A right-angle gearbox that steers a load wheel has to hang from a steel seat plate above it, and you are designing the piece between them. Datum: the gearbox's output axis at its top face, z up, y towards the wheel's gear.

The gearbox has a pilot 42 mm in diameter and 2.5 mm high, and M5 threads at x = ±25, y = -22 and 5. The plate's seat is at z = 30.1, faced over x = ±35 and y = -32 to 15. Two 6 mm dowels stand 8 mm out of it at x = ±25, y = -8.5, and the M5 screws come from above. Screws and dowels can be drawn out upwards.

A 39 mm pinion turns on the axis from z = 3.5 to 27.5. It meshes with a gear whose rim reaches y = 16.5. Tooth force is 1.5 kN at peak, and the axes must hold their distance. For service the drive drops 1 mm and leaves towards -y. 400 a year.

The bridge places the pinion, so what counts is the pilot bore's position relative to the dowel holes. Both are cut in one set-up, in 6061-T6 plate. The bore is finished while stock still surrounds it, because the finished piece is open on one side and the tool would cut in and out.

The block is 63.5 × 41 mm and 30.1 mm high. Its 42 mm bore runs right through, centres the gearbox and clears the pinion by 1.5 mm. The front face is at y = 12, short of the bore's edge. That leaves a mouth about 34 mm wide where the teeth meet, and 4.5 mm to the gear's rim.

The walls are 10.7 mm at the sides and 8 mm at the back. Four 5.5 mm holes let the screws clamp plate, bridge and gearbox together. The dowel holes are a slip fit. Once screws and dowels are drawn, the bridge comes away with the drive.

The part in build123d (millimetres):

```python
"""Gearbox bridge. Centres a gearbox by its pilot under the seat plate, and is open towards the wheel's gear.
With its screws and dowels drawn from above, the drive sinks 1 mm and slides out towards -y."""

import math
from build123d import *

T5 = 4.76
CLEAR = {3: 3.4, 4: 4.5, 5: 5.5, 6: 6.6, 8: 9, 10: 11, 12: 13.5}  # clearance holes, ISO 273 medium
SLIP = 0.03  # added to a hole that goes over its dowel by hand
CUT = Mode.SUBTRACT
UP = (0, 0, 1)
DOWN = (0, 0, -1)
AFT = (0, 1, 0)
RIGHT = (1, 0, 0)
GROUND = 14
TUBE_H = 82.55
BELLY_TOP = GROUND + T5
LEG_TOP = BELLY_TOP + TUBE_H
ANGLE_BOX_TOP = 72
ANGLE_BOX_PILOT = 42
ANGLE_BOX_SCREW = (25, (-22, 5))
ANGLE_BOX_DOWEL = (25, -8.5)
BRIDGE_HALF = 31.75
BRIDGE_Y = (-29, 12)
BRIDGE_SEAT = 0.8
BRIDGE_H = LEG_TOP + BRIDGE_SEAT - ANGLE_BOX_TOP


def both(x, *rest):
    return [(-x, *rest), (x, *rest)]


def symmetric(*right):
    """The corners of an outline's right half, and their mirror images."""
    return [*right, *((-c[0], *c[1:]) for c in reversed(right))]


def facing(point, way):
    """A place whose z axis points that way."""
    return Plane(point, x_dir=AFT if abs(way[0]) == 1 else RIGHT, z_dir=way).location


def outline(*corners):
    """The face inside the corners (x, y) or (x, y, radius)."""
    points, ends, edges = [Vector(*c[:2]) for c in corners], [], []
    for k, (p, c) in enumerate(zip(points, corners)):
        if len(c) == 2:
            ends.append([p])
            continue
        a, b = (points[k - 1] - p).normalized(), (points[(k + 1) % len(points)] - p).normalized()
        half = math.acos(a.dot(b)) / 2
        ends.append([p + a * (c[2] / math.tan(half)), p + (a + b).normalized() * (c[2] / math.sin(half) - c[2]), p + b * (c[2] / math.tan(half))])
    for here, ahead in zip(ends, ends[1:] + ends[:1]):
        if len(here) == 3:
            edges.append(Edge.make_three_point_arc(*here))
        if (ahead[0] - here[-1]).length > 1e-6:
            edges.append(Edge.make_line(here[-1], ahead[0]))
    face = Face(Wire(edges))
    return face if face.normal_at().Z > 0 else -face


def holes(d, places):
    with Locations(*places):
        Circle(d / 2, mode=CUT)


def half_section(profile):
    """(radius, z) round a turned profile that is given as (diameter, z) or (diameter, z, chamfer)."""
    points, out = [Vector(c[0] / 2, c[1]) for c in profile], []
    for k, (p, c) in enumerate(zip(points, profile)):
        near = [p] if len(c) == 2 else [p + (points[n] - p).normalized() * c[2] for n in (k - 1, (k + 1) % len(points))]
        out += [(q.X, q.Y) for q in near]
    return out


def turned(profile):
    return Solid.revolve(Plane.XZ * outline(*half_section(profile)), 360, Axis.Z)


def drilled(d, depth, mouths, way=UP, sink=0, point=False):
    """Holes that are entered from the side that way points to; sink is the diameter of a 90 degree countersink."""
    mouth = [(sink, 0), (d, (d - sink) / 2)] if sink else [(d, 0)]
    with Locations(*[facing(p, way) for p in mouths]):
        add(turned([(0, 0), *mouth, (d, -depth), (0, -depth - 0.3 * d * point)]), mode=CUT)


ANGLE_BOX_SCREWS = [p for y in ANGLE_BOX_SCREW[1] for p in both(ANGLE_BOX_SCREW[0], y)]
BRIDGE_OUTLINE = symmetric(*((BRIDGE_HALF, y, 3) for y in BRIDGE_Y))

with BuildPart() as part:
    with BuildSketch():
        add(outline(*BRIDGE_OUTLINE))
        holes(CLEAR[5], ANGLE_BOX_SCREWS)
        holes(6 + SLIP, both(*ANGLE_BOX_DOWEL))
    extrude(amount=BRIDGE_H)
    drilled(ANGLE_BOX_PILOT, BRIDGE_H, [(0, 0, 0)], DOWN, sink=ANGLE_BOX_PILOT + 1)

result = part.part
```
